In a small planetary gearhead, three planets could drift backwards off their pins and run against the screw recesses of the flange behind them. This part keeps them in place. It lies in a 20.2 mm bore, in a gap of 0.4 mm between the ends of the ring gear's teeth and the flange. The ring's teeth reach from 18.4 to 19.65 mm in diameter. The planets are 6.9 mm across, with 2.03 mm bores centred 6.3 mm from the axis, and spin at about 4,000 rpm on their pins in grease. A 6.9 mm pinion turns through the middle. The axial load is light. Yearly need: 2,000.

A flat washer is enough, because the neighbours already trap it on both sides. It is laser cut from hard stainless strip, which resists the planets' rubbing and needs no tool, then tumbled so that no burr meets the gears.

The outside is 20 mm: 0.1 mm clear of the bore all round, yet wider than the tooth roots, so it rests on the ends of the ring's teeth.

The hole is 8 mm. That clears the pinion by 0.55 mm all round and still leaves metal behind each planet's whole bore, whose inner edge is 5.3 mm from the axis.

At 0.3 mm thick it has 0.1 mm of float in its gap, so screwing the gearhead together cannot clamp it against the planets.

The model, in build123d:

```python
"""Thrust plate."""

from build123d import *

LOOSE = 0.2  # play in the ring gear's bore, on the diameter
REGISTER_D = 20.2
THRUST_BORE = 8
THRUST_T = 0.3
LOW = (Align.CENTER, Align.CENTER, Align.MIN)


def round_step(d, z0, z1, mode=Mode.ADD):
    """A disc, or a bore, from z0 to z1."""
    with Locations((0, 0, z0)):
        Cylinder(d / 2, z1 - z0, align=LOW, mode=mode)


with BuildPart() as p:
    round_step(REGISTER_D - LOOSE, 0, THRUST_T)
    Hole(THRUST_BORE / 2)

result = p.part
```
